Where the harness leaves the crawler's tail box it runs through a tunnel over the deck, and duct dust would follow it. Close the tunnel round the wires.

The tunnel is 26 mm wide and 8.5 mm high from the deck up, with R3.5 upper corners, and 9 mm long. Its roof and sides belong to the tail box, its floor is the deck. Fourteen wires lie on the floor in one row, centred and 20 mm wide: six of 1.4 mm and eight of 1.2 mm. They already have their plugs on when the box is set down, so nothing can be threaded over them.

There is no load apart from the wires' own spring. It sees −10 to 45 °C and dry dust, and must come away with the box for repairs. 100 a year.

Soft foam closes over round wires, which no hard part would. The seal is cut flat from 6 mm foam, well inside the 9 mm tunnel. Self-adhesive foam would not hold it, as its sticky face looks along the tunnel and touches nothing. Contact adhesive between the seal's top edge and the tunnel's roof makes it come away with the box.

It is larger than its tunnel: 26.8 mm wide and 9.3 high, with 3.9 mm corners. That is 0.4 mm of squeeze on each side and 0.8 in height, so it presses on walls, roof and deck.

The wires can't be threaded, so their opening is a notch in the lower edge, 20 mm wide and 1.1 high. The seal comes down over the row with the box. The notch is lower than either wire, by 0.3 and 0.1 mm, so the foam presses both sizes onto the deck and closes over them.

Foam alone can't reach under them. Between each two neighbours and the deck it leaves a channel of 0.2 to 0.3 mm² open, thirteen in all or some 3.6 mm², and fine dust gets through. So non-hardening sealing putty fills the channels. With the box upside down the wires are laid in the notch, and the putty is worked in between and over them, across the whole 20 mm row and along the 6 mm that the seal covers. Then the box is set down and presses it against the deck. The channels take 3.6 × 6 = 22 mm³; a bead 1.5 mm thick and 20 mm long has 35 mm³, and the rest squeezes out along the wires. The putty stays soft, so the box still lifts off for repairs; what sticks to the deck is wiped away, and the row is filled afresh before the box goes back.

The model, in CadQuery:

```python
"""Tail seal. Fills the tunnel between tail box and deck, and presses the wires onto the deck at y = 0; z runs along the tunnel.
Contact adhesive holds its top edge to the tunnel's roof, and putty fills the channels under the wires; neither is drawn."""

import cadquery as cq

SEAL_FOAM = 6
SEAL_SQUEEZE = 0.4
SLIT_W = 1.1
NOTCH_W, NOTCH_H, TAIL_SLIT_L = 26, 8.5, 20  # the tunnel's width and height, and the width of the wires' opening in the seal
TAIL_SLOT_R = 3.5

opening = (
    cq.Workplane("XY")
    .box(TAIL_SLIT_L, 2 * SLIT_W, SEAL_FOAM, centered=(True, True, False))
    .edges("|Z")
    .fillet(SLIT_W / 2)
)

seal = (
    cq.Workplane("XY")
    .box(NOTCH_W + 2 * SEAL_SQUEEZE, NOTCH_H + 2 * SEAL_SQUEEZE, SEAL_FOAM, centered=(True, False, False))
    .edges("|Z and >Y")
    .fillet(TAIL_SLOT_R + SEAL_SQUEEZE)
    .cut(opening)
)

result = seal
```
